A pool robot is switched on through the closed roof of its electronics pod: a magnet, brought down to the roof, closes a reed switch below it. Design the lever that carries the magnet.

Sizes in mm, from the pivot axis, which lies across the robot 5 above the roof:

- Pod: an open-topped cradle takes round stubs in slots 3.8 wide, whose outer ends are 15.6 apart. The cover, fitted afterwards, lies over the slots, 1.9 above the axis, and keeps the stubs in. Its opening round the hub is 10.2 wide.
- A rubber pad, 6 across, stands up to 3 below the axis and should hold the lever by friction.
- Magnet: 12 by 6 by 4, centred 10 from the axis, on the side that comes down.
- Swing: from upright (off) to 55° over (on). The cover and two gussets beside the magnet stop it.
- The tip must stand out far enough for a fingertip, which pushes with about 3 N.
- Wet, chlorinated, in full sun. 30,000 a year.

The lever drops into its cradle from above, so it has two plain stubs, 3.6 mm across and 14.4 mm over their ends, moulded in one with the blade. ASA keeps its strength in the sun.

The hub is 7.1 mm across. It reaches 3.55 mm below the axis, 0.55 mm past the top of the rubber pad. The pad lifts the stubs 0.1 mm, until they meet the cover, so the hub stays pressed 0.45 mm into the rubber. Being round, it rubs alike at every angle and the lever stays where it is put.

The blade is 9.4 mm wide, which fits the 10.2 mm opening, and 17.3 mm long, so its tip passes the magnet's end at 16 mm. It is 5.4 mm thick. The magnet's pocket opens on the side that comes down and is 4.4 mm deep, which leaves 0.4 mm for a skin of potting against the water. The rims beside the pocket land on the gussets, so the magnet itself is never struck. The mould parts through the stubs.

The model, in CadQuery:

```python
"""Switch lever. The blade points along +y, its front toward +z."""

import cadquery as cq

DRAFT = 1
SWITCH_W = 9.4
SWITCH_L = 17.3
SWITCH_T = 5.4
SWITCH_HUB_R = 3.6
SWITCH_STUB_D = 3.6
MAGNET_SIZE = (6, 12, 4)
MAGNET_AT = 10
POTTING = 0.4

back = SWITCH_HUB_R - SWITCH_T

# the blade narrows both ways from a parting at z = 0
outline = cq.Sketch().rect(SWITCH_W, SWITCH_L).vertices(">Y").fillet(1.5)
middle = cq.Workplane("XY", origin=(0, SWITCH_L / 2, 0))
blade = (
    middle.placeSketch(outline)
    .extrude(SWITCH_HUB_R, taper=DRAFT)
    .faces(">Z")
    .edges("not <Y")
    .fillet(0.8)
    .union(middle.placeSketch(outline).extrude(back, taper=DRAFT))
)

# the hub, its ends drafted from the same parting
ends = (
    cq.Workplane("XY")
    .rect(SWITCH_W + 0.2, 10)
    .extrude(5, taper=DRAFT)
    .union(cq.Workplane("XY").rect(SWITCH_W + 0.2, 10).extrude(-5, taper=DRAFT))
)
hub = cq.Workplane("YZ").circle(SWITCH_HUB_R - 0.05).extrude(6, both=True).intersect(ends)
studs = cq.Workplane("YZ", origin=(-7.2, 0, 0)).circle(SWITCH_STUB_D / 2).extrude(14.4)

pocket = cq.Workplane("XY", origin=(0, 0, 5)).rect(5.2, 3).extrude(-6, taper=DRAFT)

w, length, t = MAGNET_SIZE  # the magnet lies under a skin of potting
magnet = (
    cq.Workplane("XY", origin=(0, MAGNET_AT, back))
    .rect(w + 2 * 0.15, length + 2 * 0.15)
    .extrude(POTTING + t, taper=0.6)
)

result = blade.union(hub).union(studs).cut(pocket).cut(magnet)
```
